- Job: holds the top of a pool robot to its tray; a wet fingertip opens it.
- Datum: hinge axis, a 3 mm stainless pin held in two tray lugs 62.5 mm apart.
- It hooks over a ledge on the top, 29.4 mm above the axis. The ledge runs from 4 mm outside the axis to 7.4 mm inside it.
- The way in to the ledge is a slot 22 mm wide, from 27.5 to 35.3 mm above the axis.
- The hull behind it stands 7.1 mm outside the axis at the seam, 18.5 mm up, and leans in by 4.7 mm at 39 mm up. In plan it falls back by 2.3 mm at 31 mm to either side.
- Swing: 60°, stopped by the tray's arch roof, 4.5 mm above the axis.
- Load: 75 N, pulling the ledge up, when the robot is lifted full of water.
- Opening pull: 15 to 30 N. Chlorinated water and sun.
- 120,000 a year.

The latch must snap, turn on a wet pin and carry 75 N, which suits moulded acetal: springy, slippery and indifferent to water. Sun and chlorine do attack it: plain grades chalk and crack. It must be a UV-stabilised copolymer, and samples must first be aged in chlorinated water under load.

The leaf is 2.4 mm thick and follows the hull at 0.3 mm. Its top curls 3.5 mm further off, which makes room for a fingertip. The hook is about 17.7 mm wide and 1.62 thick just before the radii at its root. It bears on the ledge's outer edge, 2 mm from the leaf: 75 × 2 = 150 N mm, or 19 MPa. That edge lies 4 mm outside the pin, so the load draws the latch shut.

A barb 1.7 mm deep drops behind the ledge, and its ramp lifts the hook when the latch is pulled. I expect about 25 N, and up to 8% more as the root radii stiffen the hook: 27 N, to be tested. Each opening bends the hook at its root, and acetal cracks from sharp corners. A corner of 0.1 mm would raise the stress there about 2.3 times, from 19 to 44 MPa under the load. The root therefore has a radius of 0.5 mm above and below, which raises it about 1.4 times, to 27 MPa. Both radii run out into the curved leaf on a slope, and stay over 1 mm clear of the ledge.

Two cheeks carry the pin in 3.25 mm holes. Their slanted backs meet the arch roof at 60° and end the swing. Slides form the barb and the pin holes.

The model, in build123d:

```python
"""Latch, drawn in its place on the robot: the origin is on the floor under the robot's middle, z is up and +x points out through the latch.
The hinge axis, the brief's datum, runs along y at x = 150.4, z = 39.5."""

import math
from build123d import *

DRAFT = 1.0
PIN_DRAFT = 0.6
PLAY = 0.3
SIDES = (1, -1)
HULL_X, HULL_Y, HULL_FULLNESS = 157.5, 162, 2.11
SEAM_Z = 58
DECK_Z = 112
DOME_BEND, DOME_CENTRE_Z = 52, 54
PIN_D = 3
LATCH_W, LATCH_Z0, LATCH_Z1, LATCH_T, LATCH_LIP = 62, 35.3, 78.5, 2.4, 3.5  # the lip curls off the hull for a fingertip
LATCH_X = 150.4
LATCH_Z = 39.5
LATCH_SWING = 60
KEEPER_X, KEEPER_Z, HOOK_W, HOOK_T, BARB = 143, 69, 18, 1.5, 1.7
HOOK_R = 0.5  # at the hook's root, as acetal cracks from sharp corners
ARCH_Z = 44
ALONG_X = Plane.YZ  # u = y, v = z, height = x
ALONG_Y = Plane(origin=(0, 0, 0), x_dir=(1, 0, 0), z_dir=(0, -1, 0))  # u = x, v = z, height = -y


def slope(degrees):
    return math.tan(math.radians(degrees))


def outline(corners, grow=0.0, height=0.0):
    """A closed outline through corners (u, v, radius), grown all round."""
    points = [Vector(u, v, height) for u, v, _ in corners]
    hand = math.copysign(1, sum(a.cross(b).Z for a, b in zip(points, points[1:] + points[:1])))
    marks = []
    for k, (point, (_, _, radius)) in enumerate(zip(points, corners)):
        arrive, leave = (point - points[k - 1]).normalized(), (points[(k + 1) % len(points)] - point).normalized()
        turn = math.atan2(arrive.cross(leave).Z, arrive.dot(leave))
        out = (arrive + leave).cross(Vector(0, 0, hand)).normalized()
        point, convex = point + out * (grow / math.cos(turn / 2)), math.copysign(1, turn * hand)
        radius = max(radius + convex * grow, 0.3) if radius else 0
        reach, sag = radius * abs(math.tan(turn / 2)), radius * (1 / math.cos(turn / 2) - 1)
        marks.append((point - arrive * reach, point - out * (convex * sag), point + leave * reach, radius))
    edges = []
    for before, (start, middle, end, radius) in zip(marks[-1:] + marks, marks):
        edges += [Edge.make_line(before[2], start)] + ([Edge.make_three_point_arc(start, middle, end)] if radius else [])
    return Wire(edges)


def rectangle(u, v, width, length, radius=0.0):
    return [(u + a * width / 2, v + b * length / 2, radius) for a, b in ((1, -1), (1, 1), (-1, 1), (-1, -1))]


def prism(corners, root, tip, grow=0.0, draft=DRAFT, on=Plane.XY):
    """An outline raised from height root, where it has its size, to height tip; it narrows by the draft."""
    if not draft:
        return Solid.extrude(Face(on * outline(corners, grow, root)), on.z_dir * (tip - root))
    return Solid.make_loft([on * outline(corners, grow, root), on * outline(corners, grow - abs(tip - root) * slope(draft), tip)], ruled=True)


def post(u, v, d, root, tip, draft=PIN_DRAFT, on=Plane.XY):
    """A boss or core pin of diameter d at its tip, which widens by the draft toward its root."""
    length = abs(tip - root)
    seat = Plane(origin=on.from_local_coords((u, v, root)), z_dir=on.z_dir * math.copysign(1, tip - root))
    return Solid.make_cone(d / 2 + length * slope(draft), d / 2, length, seat) if draft else Solid.make_cylinder(d / 2, length, seat)


def slab(x0, x1, y0, y1, z0, z1):
    return Solid.make_box(abs(x1 - x0), abs(y1 - y0), abs(z1 - z0), Plane((min(x0, x1), min(y0, y1), min(z0, z1))))


def hull_oval(inset, z):
    """The full oval of the hull at height z."""
    points, count, half_x, half_y = [], 32, HULL_X - inset, HULL_Y - inset
    for k in range(count):
        angle = 2 * math.pi * (k + 0.5) / count + math.pi / 2
        r = (abs(math.cos(angle) / half_x) ** HULL_FULLNESS + abs(math.sin(angle) / half_y) ** HULL_FULLNESS) ** (-1 / HULL_FULLNESS)
        points.append((r * math.cos(angle), r * math.sin(angle), z))
    return Wire([Edge.make_spline(points, periodic=True, parameters=list(range(count + 1)))])


def hull_rings(bend, centre_z, end_z, depth, start_z):
    """Inset, height and steepness along the quarter ellipse that leads from the seam to the deck or the bottom."""
    rise = end_z - centre_z - depth * math.copysign(1, end_z - centre_z)
    at_seam = bend * math.sqrt(1 - ((SEAM_Z - centre_z) / (end_z - centre_z)) ** 2)
    first, last = math.asin((start_z - centre_z) / rise), math.radians(87)
    angles = [first + (last - first) * k / 11 for k in range(12)]
    return [(at_seam - (bend - depth) * math.cos(t), centre_z + rise * (1 if t == angles[-1] else math.sin(t)), math.cos(t)) for t in angles]


def latch_form(gap):
    """All that lies within gap of the latch's bed: upright below the seam, leaning with the dome above it, and curling off it above the hook."""
    curl = lambda z: LATCH_LIP * (max(z - KEEPER_Z + 3, 0) / (LATCH_Z1 - KEEPER_Z + 3)) ** 2
    rings = [(-gap - (SEAM_Z - z) * slope(DRAFT), z) for z in (14, 22, 31, 40, 49)] + [(inset - curl(z), z) for inset, z, _ in hull_rings(DOME_BEND, DOME_CENTRE_Z, DECK_Z, -gap, SEAM_Z)[:5]]
    return Solid.make_loft([hull_oval(inset, z) for inset, z in rings])


def latch_pin_hole():
    return post(LATCH_X, LATCH_Z, PIN_D + 0.25, -LATCH_W / 2 - 1, LATCH_W / 2 + 1, 0, ALONG_Y)


face = [(LATCH_W / 2, LATCH_Z0, 1.5), (LATCH_W / 2, LATCH_Z1, 6), (-LATCH_W / 2, LATCH_Z1, 6), (-LATCH_W / 2, LATCH_Z0, 1.5)]
swing = math.radians(LATCH_SWING)
tail, nape = (LATCH_X - (ARCH_Z - LATCH_Z - rise * math.cos(swing)) / math.sin(swing) for rise in (-3, 3.8))
cheek = [(HULL_X + 3, LATCH_Z0 + 0.1, 0), (HULL_X + 3, LATCH_Z + 4, 0), (nape, LATCH_Z + 3.8, 3.6), (tail, LATCH_Z - 3, 0), (tail, LATCH_Z0 + 0.4, 0)]
cheeks = [prism(cheek, s * (LATCH_W / 2 - 3.4), s * (LATCH_W / 2 - 0.4), draft=0, on=ALONG_Y) & prism(rectangle(-s * (LATCH_W / 2 - 1.9), LATCH_Z, 2.9, 20), HULL_X + 4, tail - 1, draft=PIN_DRAFT, on=ALONG_X) for s in SIDES]
# the hook bears on the ledge's outer edge, 4 mm outside the pin, so that the tray's weight draws the latch shut
root, low, tip = KEEPER_Z + 0.05, KEEPER_Z + 0.3, KEEPER_X - 5
# above and below, its root flares through a radius into the curved leaf
flare = HULL_X - 1.7
hook = [(HULL_X + 3, KEEPER_Z - 7, 0), (HULL_X + 3, KEEPER_Z + 9, 0), (flare, low + HOOK_T - 0.05, HOOK_R), (tip, root + HOOK_T, 0.6), (tip, low + 0.1, 0),
        (KEEPER_X - 1.9, low - BARB, 0), (KEEPER_X - 0.9, low - BARB, 0), (KEEPER_X - 0.1, low, 0), (flare, root + 0.07, HOOK_R)]
hook = prism(hook, -HOOK_W / 2, HOOK_W / 2, draft=0, on=ALONG_Y) & prism(rectangle(0, KEEPER_Z, HOOK_W - 0.1, 20), HULL_X + 4, tip - 1, draft=DRAFT, on=ALONG_X)
with BuildPart() as latch:
    add(prism(face, KEEPER_X, HULL_X + 8, draft=0, on=ALONG_X))
    add(latch_form(PLAY + LATCH_T), mode=Mode.INTERSECT)
    add(latch_form(PLAY), mode=Mode.SUBTRACT)
    fillet(latch.faces().filter_by(GeomType.BSPLINE).sort_by(Axis.X)[-1].edges(), 1)
    # the crease that carries the hull's seam across the latch
    add(slab(KEEPER_X, HULL_X + 8, -LATCH_W, LATCH_W, SEAM_Z - 0.3, SEAM_Z + 0.3) - latch_form(PLAY + LATCH_T - 0.35), mode=Mode.SUBTRACT)
    # cheeks whose slanted backs end the swing, and the barbed hook
    add([solid & latch_form(PLAY + 1) for solid in [*cheeks, hook]])
    add(latch_pin_hole(), mode=Mode.SUBTRACT)

result = latch.part
```
